- Outer side member of the floor frame under a one-person cleanroom air shower. One edge of a cabinet 980 mm long stands on it.
- Datum: middle of the frame's side, on its top face. The frame is 1,200 mm deep overall. Front and rear rails of 50 × 50 mm tube meet this member at the corners, flush outside and on top.
- A 50 mm square leg stands under each corner.
- M6 screws hold the cabinet floor along the member's centreline, at ±145 and ±435 mm.
- A strip 3 mm thick and 20 mm wide lies inside, under the top face, to lengthen those threads. It has to be fixed from outside, 20 mm beyond each screw in one direction.
- Load: a quarter of the 700 kg machine limit, 1,720 N, spread along it.
- Indoors, wiped with 70 % isopropanol.
- 400 a year.

The member has to carry a cabinet edge, close two corners and hold threads. I use 304 square tube, 50 × 50 × 3 mm, which needs no coating against the alcohol.

**Ends:** sawn at 45°, 1,200 mm long outside and 1,100 inside. The mitres close the tubes against each other, so the corners need no caps.

**Strength:** with the legs 1,150 mm apart, 1,720 × 1,150/8 = 247 N m. Over about 7,200 mm³ at a hole this is 34 MPa, so the wall is not set by bending.

**Threads:** the wall alone gives an M6 screw 3 mm. With the strip behind it the thread is 6 mm long, one screw diameter. Four 8 mm holes beside the screw holes let the strip be plug welded from above, since nobody can reach inside. The M6 holes are tapped after welding, through wall and strip together.

The part in CadQuery (millimetres):

```python
"""Base side rail.

The origin is at mid-length on the tube's axis, 25 mm below the frame's top face.
x runs along the rail, z points up, and -y faces out of the frame.
"""

import cadquery as cq

DEPTH = 1200
TUBE, TUBE_R = 50, 4  # square tube of the floor frame
BASE_WALL = 3
PLUG_WELD_D = 8
PLUG_WELD_OFFSET = 20
CABINET_SCREW_YS = (-435, -145, 145, 435)

FLOOR_SCREWS = [(y, 0) for y in CABINET_SCREW_YS]
PLUG_WELDS = [(y + PLUG_WELD_OFFSET, 0) for y in CABINET_SCREW_YS]


def holes(body, spots, d, depth=8):
    """Cuts the top wall of the rail at spots."""
    top = cq.Workplane("XY", origin=(0, 0, TUBE / 2))
    return body.copyWorkplane(top).pushPoints(spots).circle(d / 2).cutBlind(-depth)


def tube(length, w, h, wall, r):
    """Box section along x, mitred at both ends; it is longest on its -y side."""
    bore = (
        cq.Workplane("XY")
        .box(length, w - 2 * wall, h - 2 * wall)
        .edges("|X")
        .fillet(r - wall)
    )
    mid = (length - w) / 2  # half length on the centre line
    mitre = (
        cq.Workplane("XY")
        .polyline([(-mid - w, -w), (mid + w, -w), (mid - w, w), (-mid + w, w)])
        .close()
        .extrude(h, both=True)
    )
    return cq.Workplane("XY").box(length, w, h).edges("|X").fillet(r).cut(bore).intersect(mitre)


rail = tube(DEPTH, TUBE, TUBE, BASE_WALL, TUBE_R)
rail = holes(rail, FLOOR_SCREWS, 6)  # M6
rail = holes(rail, PLUG_WELDS, PLUG_WELD_D)

result = rail
```
